Hold down a 12 kg starter battery on a vibrating site machine, from one of its two ends; the other end gets the same piece. From the deck and the battery's centre, the battery is 205 mm high and its end face lies 119 mm out. A 4 mm frame round its foot locates it sideways. An M8 bolt passes through frame and deck, 141 mm out. The nearest terminal clamp starts 27 mm to one side of the centreline, and nothing may touch it. The battery must come out with one spanner. Build 240 a year.

The clamp must press down, since the frame already stops the battery sliding. One strip of S235, 2 mm thick and 40 mm wide, is laser cut and bent twice, into a lip over the top, a leg down the end and a foot under the bolt.

The lip reaches 34 mm onto the battery. The strip's edge lies 20 mm from the centreline, which leaves 7 mm to the terminal clamp. The leg stands 1 mm off the case, so a slightly swollen battery still fits.

The leg is made short on purpose: with the lip resting on the battery, the foot hangs 2 mm above the frame. The bolt therefore draws the lip tight before the foot can land. If the foot landed first, the battery would be left loose. The foot's hole is 9 mm for the M8 bolt.

The model, in build123d:

```python
"""Battery clamp. y runs outward from the battery's centre; z = 0 is the foot's underside, 6 mm above the deck before the bolt is tightened."""

from math import hypot
from build123d import *

Z = Vector(0, 0, 1)
CUT = Mode.SUBTRACT
CLEAR = {3: 3.4, 4: 4.5, 5: 5.5, 6: 6.6, 8: 9, 10: 11, 12: 13.5, 14: 15.5, 16: 16.5, 20: 22}  # clearance holes
BATTERY = (129, 238, 205)
STRAP_T = 2
TRAY_T = 4
STRAP_SCREW, STRAP_DRAW = BATTERY[1] / 2 + 22, 2  # the clamps' feet stand so far off the tray, for the bolts to draw them onto the battery
STRAP_Z = TRAY_T + STRAP_DRAW


def outline(*corners):
    """A flat shape through (u, v) or (u, v, radius) corners."""
    if sum(a[0] * b[1] - b[0] * a[1] for a, b in zip(corners, corners[1:] + corners[:1])) < 0:
        corners = corners[::-1]
    with BuildSketch() as shape:
        Polygon(*[c[:2] for c in corners], align=None)
        for radius in sorted({c[2] for c in corners if len(c) > 2 and c[2]}):
            places = [c[:2] for c in corners if c[2:] == (radius,)]
            fillet([v for v in shape.vertices() if any(hypot(v.X - x, v.Y - y) < 1e-5 for x, y in places)], radius)
    return shape.sketch


def folded(thickness, radius, *points):
    """Section of bent sheet. The points run along one face, the metal lies to their left; a third number is that bend's own inside radius."""
    at = [Vector(p[:2]) for p in points]
    left = [Z.cross((b - a).normalized()) for a, b in zip(at, at[1:])]
    near, far = [], []
    for k, p in enumerate(at):
        before, after = left[max(k - 1, 0)], left[min(k, len(left) - 1)]
        q = p + (before + after) * (thickness / (1 + before.dot(after)))
        inside = points[k][2] if len(points[k]) > 2 else radius
        turn = before.cross(after).Z
        radii = (0, 0) if abs(turn) < 1e-9 else (inside + thickness, inside) if turn > 0 else (inside, inside + thickness)
        near.append((p.X, p.Y, radii[0]))
        far.append((q.X, q.Y, radii[1]))
    return outline(*near, *far[::-1])


def boss(d, way, length, *starts, mode=Mode.ADD):
    """Round bars that run from each start along way."""
    with Locations([Location(Plane(start, z_dir=way)) for start in starts]):
        Cylinder(d / 2, length, align=(Align.CENTER, Align.CENTER, Align.MIN), mode=mode)


def holes(d, way, depth, *starts):
    boss(d, way, depth, *starts, mode=CUT)


inner, top, end = BATTERY[1] / 2 + 1, BATTERY[2] - STRAP_Z, STRAP_SCREW + 14
with BuildPart() as part:
    extrude(Plane.YZ * folded(STRAP_T, 2, (inner - 35, top), (inner, top), (inner, 0), (end, 0)), 20, both=True)
    holes(CLEAR[8], Z, STRAP_T, (0, STRAP_SCREW))

result = part.part
```
